- Opens the air valve of a hand-held blast gun. The user wears thick gloves and may pull with 35 N at most.
- Datum: the trigger's pin, 3 mm thick, across the gun in a boss 16 mm wide.
- Valve stem: 7 mm thick, 13.5 mm below the pin, its end chamfered to a flat 4 mm wide. At rest its end stands 6.5 mm in front of the pin. It must be pushed back about 3 mm.
- Stem force: 75 N at 5 bar, drag included.
- Fingers pull about 40 mm below the pin.
- Grip: its front face lies 17 mm behind the pin, and should stop a hard pull.
- Rib: its flat underside runs forward at the pin's height. It should stop the released trigger after a few degrees of free play, so that the valve can shut fully.
- Sharp grit all round, no oil. 3,000 a year.

The lever ratio comes first. The stem's axis lies 13.5 mm from the pin, but as soon as the trigger tilts it bears on the lower edge of the stem's flat end, 2 mm further down. With the fingers at 40 mm, 75 N becomes 75 × 15.5 / 40 = 29 N, which leaves 6 N under the limit.

The trigger is a channel of 1.2 mm DC01 steel, laser cut, bent and zinc plated. Its cheeks are needed for strength as well as for the pin. At the stem the bending moment is 29 × 24.5 = 710 N·mm. A flat strip of the same 19.6 mm width would see 151 MPa, and soft steel can yield at 140. The cheeks make the section 12.2 mm deep.

They stand 17.2 mm apart inside, 0.6 mm clear of the boss on each side, with 3.2 mm holes for the pin. Their rear edges meet the grip after 11.4 degrees, so a hard pull ends on the grip and not on the stem.

The face ends 0.5 mm below the pin's height. It touches the rib after 3.7 degrees of free play. At the bottom a 10 mm lip bends forward 35 degrees and keeps a gloved finger from slipping off.

The model, in FreeCAD:

```python
"""Trigger. A channel; y runs up its face and z forward from the face's front; the pin lies at y = 0, z = -7.7."""

import math
import FreeCAD as App
import Part
from FreeCAD import Vector

SHEET = 1.2
VALVE_FRONT = 22
STEM_END = 28.5
TRIGGER_PIN, TRIGGER_IN, TRIGGER_L = 3, 17.2, 68


def setback(angle, t=SHEET):
    """From the sharp corner on a blank's upper face to where the bend begins."""
    return (2 * t if angle > 0 else t) * math.tan(math.radians(abs(angle) / 2))


def plate(outline, thickness, corners, r):
    """A flat of sheet; the listed corners are rounded."""
    flat = Part.Face(Part.makePolygon(outline + outline[:1])).extrude(thickness)
    middles = [outline[k] + thickness * 0.5 for k in corners]
    edges = [e for e in flat.Edges if any((e.CenterOfMass - m).Length < 1e-4 for m in middles)]
    return flat.makeFillet(r, edges)


def fold(a, b, centre, axis, angle):
    """A bend along the edge a-b of the blank's upper face."""
    down = Vector(0, 0, -SHEET)
    section = Part.Face(Part.makePolygon([a, b, b + down, a + down, a]))
    return section.revolve(centre, axis, angle)


half, pin, top = TRIGGER_IN / 2 - SHEET, STEM_END - VALVE_FRONT - SHEET, -0.5
cheek = [(-TRIGGER_L, 0), (top, 0), (top, 0.8), (4.5, 0.8), (4.5, pin + 4.5), (-TRIGGER_L, pin + 4.5)]
end = -TRIGGER_L - 2

trigger = Part.makeBox(2 * half, top - end, SHEET, Vector(-half, end, -SHEET))
pieces = []
for s in (-1, 1):
    pieces.append(fold(Vector(s * half, -TRIGGER_L, 0), Vector(s * half, top, 0),
                       Vector(s * half, 0, -2 * SHEET), Vector(0, s, 0), 90))
    outline = [Vector(s * (half + SHEET), y, -2 * SHEET - deep) for y, deep in cheek]
    pieces.append(plate(outline, Vector(s * SHEET, 0, 0), (3, 4, 5), 3))

# The flange is drawn flat, then turned up about the axis of its bend
centre, axis, angle = Vector(0, end, SHEET), Vector(-1, 0, 0), 35
pieces.append(fold(Vector(-half, end, 0), Vector(half, end, 0), centre, axis, angle))
tip = end - (10 - setback(angle))
outline = [Vector(-half, end, 0), Vector(half, end, 0), Vector(half, tip, 0), Vector(-half, tip, 0)]
flange = plate(outline, Vector(0, 0, -SHEET), (2, 3), 4)
pieces.append(flange.rotated(centre, axis, angle))

trigger = trigger.multiFuse(pieces).removeSplitter()

# The pin's hole, through both cheeks
reach = half + 2 * SHEET + 1
trigger = trigger.cut(Part.makeCylinder((TRIGGER_PIN + 0.2) / 2, 2 * reach,
                                        Vector(-reach, 0, -2 * SHEET - pin), Vector(1, 0, 0)))

result = trigger
Part.show(result)
```
